- Keeps a brake's disc spring pressed into its housing and carries the pivots of the release lever.
- Datum: brake axis Z, housing face z 0.
- Housing: recess Ø74.4 under the plate, with two Ø10 lobes 35 from the axis at 90° and 270°; a slot for the motor's leads, 10 wide, at y −12 from x 36.5 to 51.5; M3 studs 48 from the axis at 30°, 123° and 260°, each clamping with a 5.5 mm hexagon.
- Spring: pushes up with 100 N on Ø73.
- A sliding ring passes through the middle with Ø62; its Ø69 rim must come to rest flat at z 2.
- Lever: two Ø3 pins along Y at x −41, z 6.5, pressed in, with their tips at y ±18.3. The lever's arms start at y ±28 and its bridge passes over at z 12. Up to 10 N on each pin.
- Dry, inside a sealed joint.
- Quantity: 1,800 a year.

A flat clamp and two pivot brackets can be one sheet part, so I cut it by laser from 2 mm S355 and bend up two ears.

The ring is Ø80 outside and rests 2.8 mm wide on the housing round the recess, except over the two lobes, which it bridges, and at the leads' slot, where 1 mm of the seat is left. The studs clamp the lugs on solid metal clear of both. Its Ø65 bore clears the sliding ring by 1.5 mm all round and still gives the Ø69 rim a 2 mm seat. Three lugs, 8 mm wide, reach the studs.

The ears are 7 mm wide and stand on a tongue at the ring's edge. Gaps of 1.5 mm beside the tongue keep the bends from running into the ring. They end at z 10, 2 mm under the lever's bridge. The pin holes are reamed in line after bending, because the bends alone wouldn't align two press fits.

CAD program (CadQuery, mm):

```python
"""Large preload plate."""

import math
import cadquery as cq

CLEARANCE = {2.5: 2.9, 3: 3.4, 4: 4.5, 6: 6.6, 10: 11}

plate_r, plate_bore_r = 40, 32.5
lever_y, pivot_x = 28, -41
stack_r, stack_angles = 48, (30, 123, 260)

PLATE = 2
PIN_D = 3
PIN_LENGTH = 12
LEVER = 2
LEVER_PLAY = 0.3
PIVOT_Z = 6.5
EAR_WIDTH = 7
EAR_INSET = PIN_LENGTH - PLATE - LEVER - LEVER_PLAY


def polar(r, angle):
    return r * math.cos(math.radians(angle)), r * math.sin(math.radians(angle))


x0, x1, ear = pivot_x - EAR_WIDTH / 2, pivot_x + EAR_WIDTH / 2, lever_y - EAR_INSET
tongue = ear - 2 * PLATE
root = x1 + 1.5

# The flat of the plate: ring, three lugs and the tongue between the ears.
part = cq.Workplane("XY").circle(plate_r).extrude(PLATE)
for angle in stack_angles:
    lug = cq.Workplane("XY").center(*polar(stack_r - 5, angle)).slot2D(18, 8, angle).extrude(PLATE)
    part = part.union(lug)

part = (
    part.cut(cq.Workplane("XY").center(root - 10, 0).rect(20, 2 * tongue + 18).extrude(PLATE))
    .union(cq.Workplane("XY").center(root - 3, 0).rect(6, 2 * tongue - 2).extrude(PLATE))
    .union(cq.Workplane("XY").center(pivot_x, 0).rect(EAR_WIDTH, 2 * tongue).extrude(PLATE))
    .cut(cq.Workplane("XY").circle(plate_bore_r).extrude(PLATE))
    .cut(
        cq.Workplane("XY")
        .pushPoints([polar(stack_r, a) for a in stack_angles])
        .circle(CLEARANCE[3] / 2)
        .extrude(PLATE)
    )
)

# ears, each with a quarter bend of inside radius PLATE
bend_z = 2 * PLATE
outer, inner = polar(2 * PLATE, -45), polar(PLATE, -45)
ear_top = PIVOT_Z + EAR_WIDTH / 2
bent_ear = (
    cq.Workplane("YZ", origin=(x0, 0, 0))
    .moveTo(tongue, 0)
    .threePointArc((tongue + outer[0], bend_z + outer[1]), (ear, bend_z))
    .lineTo(ear, ear_top)
    .lineTo(ear - PLATE, ear_top)
    .lineTo(ear - PLATE, bend_z)
    .threePointArc((tongue + inner[0], bend_z + inner[1]), (tongue, PLATE))
    .close()
    .extrude(EAR_WIDTH)
)
part = part.union(bent_ear).union(bent_ear.mirror("XZ"))

# pivot holes
pivot_holes = (
    cq.Workplane("XZ", origin=(pivot_x, 0, PIVOT_Z))
    .circle(PIN_D / 2)
    .extrude(lever_y, both=True)
)

result = part.cut(pivot_holes)
```
